This panel closes the front of a robot's column at chest height and carries the touchscreen and the front covers. Heights are from the floor, widths from the centre line.

- Two uprights, 20 mm wide and centred at ±105 mm, with slots that take M5 nuts at any height.
- Below, another panel whose top edge is at 775 mm. Above, a beam at 1,344 mm.
- Screen: 1.5 kg, four M4 threads 75 mm apart in a square, centred at 1,040 mm.
- Chest cover: M4 inserts at ±142 mm, 950 mm up, and at ±145.5 mm, 1,140 mm up. Its inside lies at ±154 and ±157.5 mm there.
- Shoulder cover: M4 inserts at ±55 mm, 1,331 mm up.

Formed covers vary, so their seams must be adjustable. Leads pass from behind to the screen and to a camera above it. A visitor may press the screen with 100 N. 60 a year.

Everything here mates in one plane, so a flat laser-cut panel is enough, with no bends to hold in tolerance. It is 3.04 mm 5052.

Two legs run down the uprights to 775 mm and stand on the panel below. That sets the height, so the fitter measures nothing. Four ears reach out to the chest cover's inserts and end about 4 mm short of its wall. Their holes are 5.5 mm for M4 screws, so the cover can be shifted until its seams are even. The top tapers in to the two holes for the shoulder cover.

Three windows let leads through and save weight. Between the lower two a band 110 mm high remains behind the screen. Under 100 N over the 190 mm between the uprights it sees 4.75 N m on 169 mm³, or 28 MPa, and gives 0.8 mm, which a visitor won't notice.

The part in FreeCAD (millimetres):

```python
"""Chest panel. Stands on the waist panel; carries the screen, the chest and the yoke."""

import math
import FreeCAD as App
import Part
from FreeCAD import Vector

SHEET = 3.04
PLATE = 4.76
WALL = 3
BOND = 0.05
DRAFT = 1.5  # of the covers' sides, from the seam
TAPER = math.tan(math.radians(DRAFT))
CLEAR = {2.5: 2.9, 3: 3.4, 4: 4.5, 5: 5.5, 6: 6.6, 10: 11}
CHEST, CHEST_Z, CHEST_FLARE = (154, 146, 116.1, 30, 1000), (680, 1262), (0.019, 0.021)  # flare: of the sides, of the front
SCREEN_Z = 1040
CHASSIS_Z = 20
FLOOR = CHASSIS_Z + PLATE
POST_LENGTH = 213
DECK_Z = FLOOR + POST_LENGTH
DECK_TOP = DECK_Z + PLATE
BLOCK_REACH = 12
PROFILE, UPRIGHT_X, UPRIGHT_Y, UPRIGHT_LENGTH = 20, 105, 70, 1102  # 20 x 20 section, slot 6
COLUMN_X, COLUMN_Y = UPRIGHT_X + PROFILE / 2, UPRIGHT_Y + PROFILE / 2
PANEL_Y = COLUMN_Y + SHEET
BEAM_Z = DECK_TOP + UPRIGHT_LENGTH
WAIST_PANEL_TOP = 775
CHEST_PANEL_BOLTS = (882, 1240)
CHEST_BLOCKS = (760, 950, 1140)
YOKE_BOSSES = ((55, 1331), (-55, 1331))
VESA = 75


def outline(corners, y):
    """A face through corners (x, z, r) at y; the third number rounds that corner."""
    points = [Vector(c[0], y, c[1]) for c in corners]
    arcs = []
    for i, corner in enumerate(points):
        r = corners[i][2]
        back = (points[i - 1] - corner).normalize()
        ahead = (points[(i + 1) % len(points)] - corner).normalize()
        half = back.getAngle(ahead) / 2
        reach = r / math.tan(half)
        middle = corner + (back + ahead).normalize() * (r / math.sin(half) - r)
        arcs.append((corner + back * reach, middle, corner + ahead * reach))
    edges = []
    for i, arc in enumerate(arcs):
        edges.append(Part.Arc(*arc).toShape())
        edges.append(Part.LineSegment(arc[2], arcs[(i + 1) % len(arcs)][0]).toShape())
    return Part.Face(Part.Wire(edges))


def prism(corners, a, b):
    return outline(corners, a).extrude(Vector(0, b - a, 0))


def oblong(u0, u1, v0, v1, r):
    return [(u0, v0, r), (u1, v0, r), (u1, v1, r), (u0, v1, r)]


def rods(spots, d, a, b):
    return [Part.makeCylinder(d / 2, b - a, Vector(u, a, v), Vector(0, 1, 0)) for u, v in spots]


def grid(w, h=0, at=(0, 0)):
    return [(at[0] + u, at[1] + v) for u in sorted({-w / 2, w / 2}) for v in sorted({-h / 2, h / 2})]


def both(spots):
    """Spots and their mirror images."""
    return [(s * u, v) for u, v in spots for s in (1, -1)]


def symmetric(half):
    """An outline from its right half, listed upward."""
    return [*half, *[(-c[0], *c[1:]) for c in half[::-1]]]


def chest_plan(z):
    return (*(v + (z - CHEST_Z[0]) * flare for v, flare in zip(CHEST, CHEST_FLARE)), *CHEST[2:])


def side_blocks(shape, heights):
    """Blocks bonded into a front cover's sides, against the panels."""
    out = []
    for z in heights:
        lean = shape(z)[0] - shape(z + 1)[0]
        for s in (1, -1):
            normal = Vector(s, 0, lean).normalize()
            wall = Vector(s * (shape(z)[0] - WALL - PANEL_Y * TAPER), -PANEL_Y, z)
            out.append(wall - normal * (BLOCK_REACH + BOND))
    return out


def spots_of(places):
    return [(p.x, p.z) for p in places]


def legs(foot, edge):
    """The start of a panel's outline: a leg from its lower edge down along an upright, which sets its height."""
    return [(COLUMN_X - PROFILE, edge, 6), (COLUMN_X - PROFILE, foot, 2), (COLUMN_X, foot, 2)]


y0, y1, x = -PANEL_Y, -COLUMN_Y, COLUMN_X
ears = [c for z, tip in zip(CHEST_BLOCKS[1:], (150, 154)) for c in ((x, z - 35, 10), (tip, z - 16, 4), (tip, z + 16, 4), (x, z + 35, 10))]
panel = prism(symmetric([*legs(WAIST_PANEL_TOP, 870), *ears, (x, 1255, 10), (68, BEAM_Z - 2, 10)]), y0, y1)

cuts = []
for w, z0, z1 in ((80, 895, 985), (80, 1095, 1170), (40, 1195, 1295)):
    cuts.append(prism(oblong(-w, w, z0, z1, 15), y0, y1))
cuts += rods(both((UPRIGHT_X, z) for z in CHEST_PANEL_BOLTS), CLEAR[5], y0, y1)
cuts += rods(spots_of(side_blocks(chest_plan, CHEST_BLOCKS[1:])), CLEAR[5], y0, y1)  # oversize, to set the covers' seams
cuts += rods([*grid(VESA, VESA, (0, SCREEN_Z)), *YOKE_BOSSES], CLEAR[4], y0, y1)

result = panel.cut(cuts)
Part.show(result)
```
